Two blocks carry the pivot of a sprung drive arm on the roof plate of a rail robot. You design one block, used at both places.

The plate is 8 mm aluminium and may be drilled and tapped. The pivot pin measures 7.96 mm and lies 9 mm above the plate. The two blocks' middles are 52.2 mm apart along it. The pin is pushed in by hand and must then be held; it has a groove at each block's middle, 4.15 mm wide and 7 mm in diameter. A cover lies 20 mm above the plate, and along the robot there are 19 mm each side of the pin's axis.

The drive wheel overhangs the arm, so one block is pressed down with 750 N while the other is pulled up with 400 N. Either may see 350 N along the robot. Fitters reach them from above only. 240 a year.

Since one block is pulled upwards, the screws must hold it down and not just place it. I saw the block from 6061 flat bar: 36 mm long, 12 mm thick and 18 mm high, which stays under the cover.

The 8 mm pivot bore goes through at 9 mm height. Beside its groove and the bore's lead-ins the pin bears on 6.8 mm of it: 830 N / (8 x 6.8) = 15 MPa. Two M4 screws stand 12 mm either side of the pin, with their heads sunk 5 mm, so they go in from above.

The two bores must line up, and screws in clearance holes can't ensure that. Two 3 mm dowels in the underside, 6.5 mm either side, locate the block and take the 350 N in shear at 25 MPa. The bores are reamed in a jig.

An M4 thread runs down from the top into the bore. Its set screw enters the pin's groove and holds it.

The part in CadQuery (millimetres):

```python
"""Pivot block."""

import cadquery as cq

LEAD_IN = 0.5
TIGHT = -0.02
RAIL_Z = 180
BODY_H = 136
DRIVE_D = 70
DRIVE_Z = RAIL_Z - DRIVE_D / 2
PIVOT_D = 8
BLOCK_L, BLOCK_T, BLOCK_H, BLOCK_SCREW, BLOCK_DOWEL = 36, 12, 18, 12, 6.5
CLEARANCE = {1.6: 1.8, 3: 3.4, 4: 4.5, 5: 5.5, 6: 6.6, 8: 9}
SIDES = (-1, 1)

support = (
    cq.Workplane("XY")
    .box(BLOCK_L, BLOCK_T, BLOCK_H, centered=(True, True, False))
    .edges("|Y and >Z")
    .chamfer(1)
)

support = (
    support.faces(">Y")
    .workplane(origin=(0, 0, DRIVE_Z - BODY_H))
    .hole(PIVOT_D)
    .faces("<Y or >Y")
    .edges("%CIRCLE")
    .chamfer(LEAD_IN)
)

support = (
    support.faces("<Z")
    .workplane(origin=(0, 0, 0))
    .pushPoints([(s * BLOCK_DOWEL, 0) for s in SIDES])
    .hole(3 + TIGHT, 6)
    .faces("<Z")
    .edges("%CIRCLE")
    .chamfer(LEAD_IN)
)

support = (
    support.faces(">Z")
    .workplane(origin=(0, 0, 0))
    .pushPoints([(s * BLOCK_SCREW, 0) for s in SIDES])
    .cboreHole(CLEARANCE[4], 8, 5)
    .faces(">Z")
    .workplane(origin=(0, 0, 0))
    .hole(4, BLOCK_H / 2)  # M4
)

result = support
```
